On a tracked trailer dolly, the rear idler axle of each track slides in slots to tension the chain. An adjusting screw on each of the two plates that hold the axle pushes it back. This part holds that screw.

Requirements:
- It sits on the flat face of a steel plate, 10 mm thick on one side of the track and 5 mm on the other.
- The screw is M8 x 40, parallel to the plate, its axis 8 mm above the face. A thin M8 nut, 13 mm across flats, locks it at the front.
- The screw's tip meets the axle's slide 18 to 20 mm ahead of the axle's centre. The axle can move 2 mm forward and 10 mm back from there.
- Thrust along the screw: up to 6 kN, at relief pressure.
- Outdoors, in wet grit.
- 1,000 a year.

The screw pushes with 6 kN at 8 mm above the plate, so the lug is a short cantilever with 48 N m at its foot. I make it a 20 x 16 mm block, 10 mm thick along the screw. The foot's section modulus is 20 x 10² / 6 = 333 mm3, which gives 144 MPa. S355 bears that and welds well to the plate.

The lug has no room for a weld along its front: the nut's corners come within 0.5 mm of the plate, and a fillet there would keep the nut off the lug. So I have it welded along the rear and both sides of the foot only, with fillets of 3.5 mm leg, which stay below the screw. Their throat is 2.5 mm. The rear one is pulled with 48 N m / 10 mm = 4.8 kN, or 96 MPa over its 20 x 2.5 mm, and the thrust shears all 40 mm of weld with 60 MPa. Together that is 113 MPa, which fillets on S355 bear.

The M8 thread goes right through the 10 mm, 1.25 diameters of engagement. It starts 4 mm above the foot, so the most loaded section stays whole, and 6 mm of steel is left on either side of it.

The outline is laser-cut from 10 mm plate, with 5 mm radii on the two free corners. The thread is tapped before welding, for afterwards the plate, 8 mm below the axis, is in the way of a tap's chuck or wrench. A scrap M8 screw stays in the thread while the lug is welded and then painted with its plate, and keeps spatter and paint out. It goes in from the front and ends flush with the rear face, so that the torch reaches the rear fillet. That fillet ends only 0.5 mm below the thread, and its heat can still tighten the last turns; a hard M8 screw with a slot filed along its thread, turned by its head with a spanner, clears them.

The part in OpenSCAD (millimetres):

```openscad
// Jack lug. Its foot lies on the plate at y = 0, y is the height above the plate, and z runs along the screw toward the nut.
// Welded along the rear, z = 0, and both sides only: a fillet in front would keep the nut off.

$fn = 96;

jack_lug = [20, 16, 10];
jack_axis = 8;
jack_thread = 8;
corner_radius = 5;
eps = 0.01;

module jack_lug_blank() {
    half = jack_lug[0] / 2;
    high = jack_lug[1];
    hull() {
        translate([-half, 0])
            square([2 * half, high - corner_radius]);
        for (side = [-1, 1])
            translate([side * (half - corner_radius), high - corner_radius])
                circle(r = corner_radius);
    }
}

difference() {
    linear_extrude(height = jack_lug[2])
        jack_lug_blank();
    translate([0, jack_axis, -eps])
        cylinder(d = jack_thread, h = jack_lug[2] + 2 * eps);
}
```
